In the lid of a robot vacuum's dust bin, this piece parts dusty air below from clean air above and holds the filter. Measured from the middle of the lid's front edge, at the seam between lid and tub (y rearward, z up), a filter 120 x 46 x 9 with a 2 mm foam rim enters from below at y 42, followed by a frame with a wall 5 mm high and 1.2 thick round the foam. Four ST2.2 bosses end at z 1.8, at x ±88, y 12 and x ±62, y 76, and the lid's roof is at z 13.5. Inside, the tub's front wall stands at y 2.5 and its side walls at x ±97.5 as far as y 27; from there they spread to x ±119 at y 45, where they meet a rear wall of radius 160.3 about x 0, y -62. A foam strip 3 mm thick must seal against these walls across the seam; two latch springs, 3.8 mm inside, stand at x ±14.8, y 91.5. Down to the seam, the lid has an air outlet 74 wide in the middle of its front wall and a latch window 35 wide in the middle of its rear wall. Suction reaches 3,500 Pa, and 50,000 are built a year.

Suction lifts the filter with 0.120 x 0.046 x 3,500 = 19 N, and the plate round it likewise. Both press onto the bosses, so four small screws are enough. The plate is 1.8 mm of ABS, stiffened by the filter's collar. Injection moulding brings the filter's collar, the seal's skirt and the spring pegs in the same piece.

The pocket has steps. The frame's wall enters the first 5.2 mm; above it a narrower bore grips the foam rim and squeezes it from 2 mm to about 1.4. A ledge stops the filter, and 3 mm stays free under the roof for the air.

A skirt 3.2 mm deep hangs into the tub, 2.15 mm from its wall. It carries the foam strip, which is squeezed by 0.85 mm and spans the seam from inside.

Tongues in front and behind form the floors of the lid's air outlet and latch window. Two pegs of 3.2 mm keep the springs upright.

CAD program (FreeCAD, mm):

```python
"""Filter plate. Closes the lid from below; its skirt carries the lid's seal, and its collar holds the filters.
Z up from the floor, +y forward, origin under the robot's middle: the middle of the lid's front edge, at the seam, lies at (0, -62, 47)."""

import FreeCAD as App
import Part
from FreeCAD import Vector
from math import atan2, cos, pi, radians, sin, sqrt, tan

SIDES = (1, -1)  # right, left
DRAFT = 0.75
SMALL_CLEAR = 2.4
WALL_R = 163
OUTLET_W = 37
BIN_SEAM, BIN_TOP, WING_AT, LATCH_W = 47, 63, (123, -107), 34
BIN_FRONT = -62
BIN_SIDE = 100
BIN_KNEE = -88
BIN_WALL = 2.5
SEAL_GAP = 2.15
SEAL_LOW = 43.8
FILTER_Y = -104
FILTER_L = 120
FILTER_W = 46
FILTER_T = 9
PLATE_T = 1.8
FILTER_GAP = 1.35
TRAY_T = 1.2
TRAY_H = 5
PLATE_SCREWS = [(s * x, y) for x, y in ((88, -74), (62, -138)) for s in SIDES]
LATCH_SPRING_AT = (14.8, -153.5)
PLATE_TOP = BIN_SEAM + PLATE_T


def both(*spots):
    return [(s * x, y) for x, y in spots for s in SIDES]


def plate_plan(inset, z):
    """The bin's outline, cut off at the back by the round wall."""
    r = WALL_R - 0.2 - inset
    way = atan2(WING_AT[1] - BIN_KNEE, WING_AT[0] - BIN_SIDE)
    knee = Vector(BIN_SIDE - inset, BIN_KNEE - inset * tan((pi / 2 + way) / 2), 0)
    along = Vector(cos(way), sin(way), 0)
    reach = knee.dot(along)
    tip = knee + along * (sqrt(reach**2 - knee.dot(knee) + r**2) - reach)
    right = [(BIN_SIDE - inset, BIN_FRONT - inset), (knee.x, knee.y), (tip.x, tip.y)]
    points = [Vector(-x, y, z) for x, y in reversed(right)] + [Vector(x, y, z) for x, y in right]
    back = Part.Arc(points[-1], Vector(0, -r, z), points[0]).toShape()
    return Part.Wire(Part.makePolygon(points).Edges + [back])


def plate_pad(inset, start, end, draft):
    """With draft it narrows from start to end."""
    narrowing = abs(end - start) * tan(radians(draft))
    return Part.makeLoft([plate_plan(inset, start), plate_plan(inset + narrowing, end)], True, True)


def plate_tongues():
    """The floors of the air outlet and of the latch's window."""
    x = OUTLET_W - 0.2
    lean = PLATE_T * tan(radians(DRAFT))
    section = Part.makePolygon([
        Vector(-x, BIN_FRONT - 7, BIN_SEAM),
        Vector(-x, BIN_FRONT, BIN_SEAM),
        Vector(-x, BIN_FRONT - lean, PLATE_TOP),
        Vector(-x, BIN_FRONT - 7, PLATE_TOP),
        Vector(-x, BIN_FRONT - 7, BIN_SEAM),
    ])
    outlet = Part.Face(section).extrude(Vector(2 * x, 0, 0))

    r = WALL_R - 0.2
    wall = Part.makeCone(r, r - 0.25 * PLATE_T / (BIN_TOP - BIN_SEAM), PLATE_T, Vector(0, 0, BIN_SEAM))
    latch = Part.makeBox(LATCH_W, 15, PLATE_T, Vector(-LATCH_W / 2, -170, BIN_SEAM)).common(wall)
    return [outlet, latch]


def filter_plan(grow, z, narrowing=0):
    r = max(2 + grow, 1) - narrowing
    x = FILTER_L / 2 + grow - narrowing - r
    y = FILTER_W / 2 + grow - narrowing - r
    corners = [
        Part.makeCircle(r, Vector(sx * x, FILTER_Y + sy * y, z), Vector(0, 0, 1), 90 * i, 90 * i + 90)
        for i, (sx, sy) in enumerate(((1, 1), (-1, 1), (-1, -1), (1, -1)))
    ]
    edges = []
    for corner, following in zip(corners, corners[1:] + corners[:1]):
        side = Part.LineSegment(corner.Vertexes[-1].Point, following.Vertexes[0].Point)
        edges += [corner, side.toShape()]
    return Part.Wire(edges)


def filter_pad(grow, start, end):
    narrowing = (end - start) * tan(radians(DRAFT))
    return Part.makeLoft([filter_plan(grow, start), filter_plan(grow, end, narrowing)], True, True)


def filter_pocket():
    """A step for the frame, the bore that the filter's foam rim seals in, and the window above it."""
    steps = ((FILTER_GAP + TRAY_T + 0.3, TRAY_H + 0.2), (FILTER_GAP + 0.1, FILTER_T), (-3, FILTER_T + 1.5))
    return [filter_pad(grow, BIN_SEAM, BIN_SEAM + depth) for grow, depth in steps]


LATCH_SPRING_D = 4.5

edge = BIN_WALL + SEAL_GAP
plate = Part.Face(plate_plan(edge, BIN_SEAM)).extrude(Vector(0, 0, PLATE_T))
skirt = plate_pad(edge, BIN_SEAM, SEAL_LOW, 0.55)
skirt = skirt.cut(plate_pad(edge + 1.2, SEAL_LOW, BIN_SEAM, DRAFT))
plate = plate.fuse(skirt)
for tongue in plate_tongues():
    plate = plate.fuse(tongue)
plate = plate.fuse(filter_pad(FILTER_GAP + TRAY_T + 2, PLATE_TOP, BIN_SEAM + TRAY_H + 1.8))
plate = plate.fuse(filter_pad(FILTER_GAP + 1.8, PLATE_TOP, BIN_SEAM + FILTER_T + 1.5))
plate = plate.removeSplitter()
for step in filter_pocket():
    plate = plate.cut(step)

spring_r = (LATCH_SPRING_D - 1.3) / 2
for x, y in both(LATCH_SPRING_AT):
    plate = plate.fuse(Part.makeCone(spring_r, spring_r - 2.5 * tan(radians(3)), 2.5, Vector(x, y, PLATE_TOP)))
for x, y in PLATE_SCREWS:
    plate = plate.cut(Part.makeCylinder(SMALL_CLEAR / 2, PLATE_T, Vector(x, y, BIN_SEAM)))

result = plate.removeSplitter()
Part.show(result)
```
